Holds the sliding bearing at the motor end of an axis. U runs outward from the drum's inner face.

- Aluminium drum: 33 mm H7 hole through a 4 mm floor, 42 mm H7 beyond; four M2.5 threads at radius 18.6, at 45°; 3 mm dowel at radius 19.4, 0°.
- Bearing 6901 (12 × 24 × 6): inner face at U −3.5, free to slide, pressed inward by a wave spring 1 mm high, held by a 1 mm SB 24 snap ring. It must come out with the stator in place.
- Stator: 42 mm, core from U 9.5, 26 mm bore; coils stand 1.5 mm out, between radius 13.9 and 19.0; 3.1 mm keyway at its rim, 180°.
- Leads pass at the bottom, in a way 10 × 6 mm centred at radius 20.8.
- Turning frame at U −9. On it, screw heads reach U −6 within radius 11.5; on one of the two axes a lug also reaches U −6, from radius 15 outward.
- About 120 N radial load; motor heat may add 40 K.
- 200 yearly.

A sliding fit has to survive the motor's heat. Over 40 K an aluminium seat would open about 11 µm more than the 24 mm bearing grows; 303 stainless opens about 5 µm. So the housing is turned from 303, milled, and its seat ground to G6.

The seat runs straight out towards the motor, broken only by the snap ring's groove. Spring, ring and bearing therefore come out through the stator's bore.

A 32.98 mm pilot centres the housing; the 41.6 mm flange stays clear of the drum's bore. The flange ends in a thin rim at U 9.5, where the stator's core rests. Inside it the face drops to U 7, 1 mm below the coils. A key 3 mm wide on the rim sets the stator's angle.

The screws sit in pockets with 1.2 mm of steel under their heads, which keeps an M2.5 head 0.3 mm below the coils. An open slot takes the dowel, and a notch passes the leads.

The model, in FreeCAD:

```python
"""Floating housing."""

import math
import FreeCAD as App
import Part
from FreeCAD import Vector

CLEAR = {2: 2.2, 2.5: 2.7, 3: 3.4, 4: 4.5}
LEAD_IN = 0.3
SLIP = 0.02
DRUM_PILOT = 33
DRUM_FLOOR = 4
DUCT_W, DUCT_D, DUCT_R = 10, 6, 20.8  # cable way along the bottom of the drum
BEARING_D, BEARING_W, BEARING_U = 24, 6, -3.5  # 6901
FLOAT_SEAT_D = BEARING_D + 0.014  # 24 G6, in which the 6901 slides
NOSE_U = -5.5
NOSE_R = 3
HOUSING_D = 41.6
HOUSING_SCREW_R, HOUSING_SEAT_U, HOUSING_SLOT_W = 18.6, 5.2, 5
PIN_D, PIN_R = 3, 19.4  # it clocks the housing
SPRING_T = 1
SNAP_D = 25
SNAP_T = 1
SNAP_GROOVE_W = 1.1
SNAP_U = BEARING_U + BEARING_W + SPRING_T
FLOAT_BACK_U, FLOAT_RIM_D, KEY_W, KEY_H = 7, 39.6, 3, 1.2  # a key on the rim clocks the stator
STACK_U = 9.5
Z_AXIS = Vector(0, 0, 1)


def polar(radius, count, start=45):
    """Points at even steps on a circle."""
    angles = [math.radians(start + 360 * k / count) for k in range(count)]
    return [(radius * math.cos(a), radius * math.sin(a)) for a in angles]


HOUSING_SCREWS = polar(HOUSING_SCREW_R, 4)


def section(*corners):
    """Half the section of a round piece, from (diameter, z) corners."""
    points = [Vector(d / 2, 0, z) for d, z in corners]
    return Part.Face(Part.makePolygon(points + points[:1]))


def holes(places, d, top, depth):
    """Cylinders for holes that go down from a height."""
    return [Part.makeCylinder(d / 2, depth, Vector(x, y, top - depth)) for x, y in places]


def slot(x1, x2, y, width, bottom, top):
    """A slot along x, with the centres of its round ends at x1 and x2."""
    r = width / 2
    a, b = Vector(x1, y - r, bottom), Vector(x2, y - r, bottom)
    c, d = Vector(x2, y + r, bottom), Vector(x1, y + r, bottom)
    outline = Part.Wire([
        Part.LineSegment(a, b).toShape(),
        Part.Arc(b, Vector(x2 + r, y, bottom), c).toShape(),
        Part.LineSegment(c, d).toShape(),
        Part.Arc(d, Vector(x1 - r, y, bottom), a).toShape(),
    ])
    return Part.Face(outline).extrude(Vector(0, 0, top - bottom))


def duct(top):
    """The cable way in the drum."""
    half = (DUCT_W - DUCT_D) / 2
    return slot(-half, half, -DUCT_R, DUCT_D, DRUM_FLOOR, top)


def cut_housing_flange(shape, top):
    """Pockets and holes for a bearing housing's screws, the slot for its dowel and the cable notch."""
    pocket = slot(HOUSING_SCREW_R, HOUSING_SCREW_R + HOUSING_SLOT_W, 0, HOUSING_SLOT_W, HOUSING_SEAT_U, top)
    tools = [pocket.rotated(Vector(0, 0, 0), Z_AXIS, 45 + 90 * k) for k in range(4)]
    tools.append(slot(PIN_R, PIN_R + 2 * PIN_D, 0, PIN_D + SLIP, DRUM_FLOOR, top))
    tools.append(duct(top))
    tools += holes(HOUSING_SCREWS, CLEAR[2.5], top, top - DRUM_FLOOR)
    return shape.cut(tools).removeSplitter()


pilot, seat, wall, c = DRUM_PILOT - 0.02, FLOAT_SEAT_D, SNAP_U + SNAP_T, LEAD_IN
profile = section((seat + 2 * c, NOSE_U), (pilot, NOSE_U), (pilot, DRUM_FLOOR), (HOUSING_D, DRUM_FLOOR), (HOUSING_D, STACK_U), (FLOAT_RIM_D, STACK_U),
                  (FLOAT_RIM_D, FLOAT_BACK_U), (seat + 2 * c, FLOAT_BACK_U), (seat, FLOAT_BACK_U - c),
                  (seat, wall), (SNAP_D, wall), (SNAP_D, wall - SNAP_GROOVE_W), (seat, wall - SNAP_GROOVE_W), (seat, NOSE_U + c))
housing = profile.revolve(Vector(0, 0, 0), Z_AXIS, 360)
nose = [e for e in housing.Edges
        if isinstance(e.Curve, Part.Circle)
        and abs(e.Curve.Center.z - NOSE_U) < 1e-4
        and abs(e.Curve.Radius - pilot / 2) < 1e-4]
housing = housing.makeFillet(NOSE_R, nose)

# key for the stator
base = Vector(0, 0, STACK_U)
rim = Part.makeCylinder(HOUSING_D / 2, KEY_H, base).cut(Part.makeCylinder(FLOAT_RIM_D / 2, KEY_H, base))
key = rim.common(Part.makeBox(HOUSING_D, KEY_W, KEY_H, Vector(-HOUSING_D, -KEY_W / 2, STACK_U)))
housing = housing.fuse(key).removeSplitter()

housing = cut_housing_flange(housing, STACK_U)

result = housing
Part.show(result)
```
